Behind a vane pump's 3 mm graphite port plate we need a stiff backing that also leads air through two felt filters. Origin at the shaft, y up, x to the right as seen from the cover.

The port plate has curved ports, 6 mm wide on radius 27.5, from 130 to 225° and from -5 to 55° between the centres of their round ends, and 7 mm passages at (±41, 24). M5 screws at (±28, ±40) clamp the stack through this part.

On the outside lie two felts, 4 thick, one each side of centre: x from 2.3 to 47.7, y ±30.7, notched to x = 7.8 round the middle cover screw, each with a 7 mm hole over its passage. Air must cross the felt between passage and port. A cover with a flat gasket, 104 wide and from y = -60 to 55, holds them by M4 screws at (0, 0), (±44, 43) and (±44, -46). It comes off alone for filter changes. Expect 0.5 bar and 80 °C; 3,000 a year.

Shallow rooms, curved ports and many holes in one flat part suit die casting at 3,000 a year. I use A380, 7 mm thick, and mill 0.5 mm off the port side so that it backs the graphite flat.

Under each felt is a room 3 deep that opens into the curved port. It leaves a 2.2 mm rim to clamp the felt, and four pegs stop the felt from sagging in. The room steps round the passage and leaves over 3 mm of land there. Air from the passage therefore can't slip under the felt; it has to go up through the hole, into the cover, and back through the felt.

The clamping screws bear on the full 7 mm, with lightening pockets only between them. The cover's five M4 holes are separate, so the filters can be reached while the pump stays clamped. Outside walls have 2° of draft and the rooms 6°.

CAD program (CadQuery, mm):

```python
"""End plate."""

import math

import cadquery as cq

DIE_STOCK = 0.5
BLOCK_W = 104
BLOCK_TOP = 55
BLOCK_R = 5
HEAD_LOW = -60
HEAD_R = 8
END_T = 7
HEAD_SCREWS = [(x, y) for x in (-28, 28) for y in (-40, 40)]
PORT_X = 41
PASSAGE_Y = 24
PASSAGE_D = 7
KIDNEYS, KIDNEY_R, KIDNEY_W = ((130, 95), (-5, 60)), 27.5, 6  # inlet and exhaust: start, arc
COVER_SCREWS = [(0, 0), *[(x, y) for x in (-44, 44) for y in (-46, 43)]]
LAND = 4
CHAMBER_Y = 31
PLENUM_H = 3
FELT_RIM = 2.5
PEGS = [(15, 14), (15, -14), (36, -17), (37, 2)]
PASSAGES = [(-PORT_X, PASSAGE_Y), (PORT_X, PASSAGE_Y)]


def rounded(corners):
    """A face through corners (x, y, radius), counter-clockwise."""
    outline = cq.Wire.makePolygon([cq.Vector(x, y, 0) for x, y, _ in corners], close=True)
    sketch = cq.Sketch().face(outline)
    for x, y, r in corners:
        sketch = sketch.reset().vertices(cq.selectors.NearestToPointSelector((x, y, 0))).fillet(r)
    return sketch.reset()


def drafted(sketch, z0, z1, angle):
    """The sketch at z0, extruded to z1 and narrowing by the draft angle."""
    return cq.Workplane("XY", origin=(0, 0, z0)).placeSketch(sketch).extrude(z1 - z0, taper=angle)


def head_outline():
    half = [(BLOCK_W / 2, HEAD_LOW, HEAD_R), (BLOCK_W / 2, BLOCK_TOP, BLOCK_R)]
    return rounded(half + [(-x, y, r) for x, y, r in reversed(half)])


PORT_HOLES = ((HEAD_SCREWS, 5.5), (PASSAGES, PASSAGE_D))


def kidney(start, arc, z0, z1, angle):
    """A kidney port from z0 to z1, narrowing by the draft angle."""

    def at(r, degrees):
        a = math.radians(degrees)
        return (r * math.cos(a), r * math.sin(a))

    inner, outer = KIDNEY_R - KIDNEY_W / 2, KIDNEY_R + KIDNEY_W / 2
    return (
        cq.Workplane("XY", origin=(0, 0, z0))
        .moveTo(*at(outer, start))
        .threePointArc(at(outer, start + arc / 2), at(outer, start + arc))
        .threePointArc(
            tuple(c + t for c, t in zip(at(KIDNEY_R, start + arc), at(KIDNEY_W / 2, start + arc + 90))),
            at(inner, start + arc),
        )
        .threePointArc(at(inner, start + arc / 2), at(inner, start))
        .threePointArc(
            tuple(c + t for c, t in zip(at(KIDNEY_R, start), at(KIDNEY_W / 2, start - 90))),
            at(outer, start),
        )
        .close()
        .extrude(z1 - z0, taper=angle)
    )


def chamber(inset=0):
    """The exhaust chamber."""
    near, far, y, boss = LAND / 2 + inset, BLOCK_W / 2 - LAND - inset, CHAMBER_Y - inset, 7.5 + inset
    u, v = PORT_X - PASSAGE_D, PASSAGE_Y - PASSAGE_D
    corner = [(far, v, 3), (u, v, 6), (u, y, 3)]
    return rounded([(near, -y, 3), (far, -y, 3), *corner, (near, y, 3), (near, boss + 3, 3), (boss, boss - 4, 5), (boss, 4 - boss, 5), (near, -boss - 3, 3)])


def screw_rooms(width):
    """Above and below the chambers, between the head screws."""
    spans = ((CHAMBER_Y + LAND, BLOCK_TOP - LAND), (HEAD_LOW + LAND, -CHAMBER_Y - LAND))
    return [rounded([(-width / 2, low, 3), (width / 2, low, 3), (width / 2, high, 3), (-width / 2, high, 3)]) for low, high in spans]


def screw_pockets(width, mouth, floor):
    return [drafted(room, mouth, floor, 5).faces("<Z").edges().fillet(0.8) for room in screw_rooms(width)]


def end_plate_casting():
    """Backs the port plate and takes the head screws. Under each felt is a room that leads to the kidney port."""
    floor = END_T - PLENUM_H
    room = drafted(chamber(FELT_RIM), END_T, floor, 6).faces("<Z").edges().fillet(0.8)
    for x, y in PEGS:
        room = room.cut(cq.Solid.makeCone(2.2, 1.9, PLENUM_H, cq.Vector(x, y, floor)))

    plate = drafted(head_outline(), END_T, -DIE_STOCK, 2)
    for pocket in (room, room.mirror("YZ"), *screw_pockets(42, END_T, floor)):
        plate = plate.cut(pocket)
    for start, arc in KIDNEYS:
        plate = plate.cut(kidney(start, arc, -DIE_STOCK, floor + 0.5, -4))
    for places, d in PORT_HOLES:
        for x, y in places:
            plate = plate.cut(cq.Solid.makeCone(d / 2, d / 2 + 0.25, END_T + DIE_STOCK, cq.Vector(x, y, -DIE_STOCK)))
    return plate


die_stock = cq.Workplane("XY").rect(2 * BLOCK_W, 2 * BLOCK_W).extrude(-2 * DIE_STOCK)
cover_holes = cq.Workplane("XY").pushPoints(COVER_SCREWS).circle(2).extrude(END_T)

result = end_plate_casting().cut(die_stock).cut(cover_holes)
```
